A writing desk stands on a chest of drawers, and a plywood deck 18 mm thick lies between them. Its left edge shows as raw plies, 422 mm long from front to rear, flush with the panels above and below. Design the piece that covers this edge and marks the line between desk and chest.

At the front corner it has to turn through 90 degrees into a front piece of the same profile. At the rear it stops flush with the case. It carries nothing, but people brush against it and grip it when they move the furniture. The room is heated and the finish is a red-brown gloss. Quantity: 300 a year.

Covering the edge exactly sets the height: 18 mm, which also makes the whole back of the moulding a flat glue face, 18 x 422 mm. The deck is plywood and hardly moves, so the moulding can be glued along its full length. That matters, because hands will pull on it and a mitre alone is weak.

The profile is heaviest at the bottom. A half-round nose, 6 mm high, stands out 16 mm, and above it a curve of 11 mm radius runs back to 5 mm at the top. The nose gives a rounded edge to the part that gets knocked.

I choose mahogany for the stain. One section throughout lets it come from a moulded length, mitred at 45 degrees at the front and cut square at the rear, then lacquered except on the glue face.

CAD program (CadQuery, mm):

```python
"""Waist left."""

from math import radians, tan
import cadquery as cq

DEPTH = 416
PANEL = 18
LEDGE = 6  # bottom and deck stand forward of the sides

length = DEPTH + LEDGE
end = -45

waist_section = (
    cq.Workplane("YZ")
    .moveTo(-5, 16)
    .lineTo(-5, PANEL)
    .lineTo(0, PANEL)
    .lineTo(0, 0)
    .lineTo(-13, 0)
    .threePointArc((-16, 3), (-13, 6))
    .radiusArc((-5, 16), -11)
    .close()
)

# mitred end
mitre = (
    cq.Workplane("XY")
    .polyline(
        [
            (length, 0),
            (length + 60, 0),
            (length + 60, -50),
            (length - 50 * tan(radians(end)), -50),
        ]
    )
    .close()
    .extrude(PANEL)
)

result = waist_section.extrude(length + 50).cut(mitre)
```
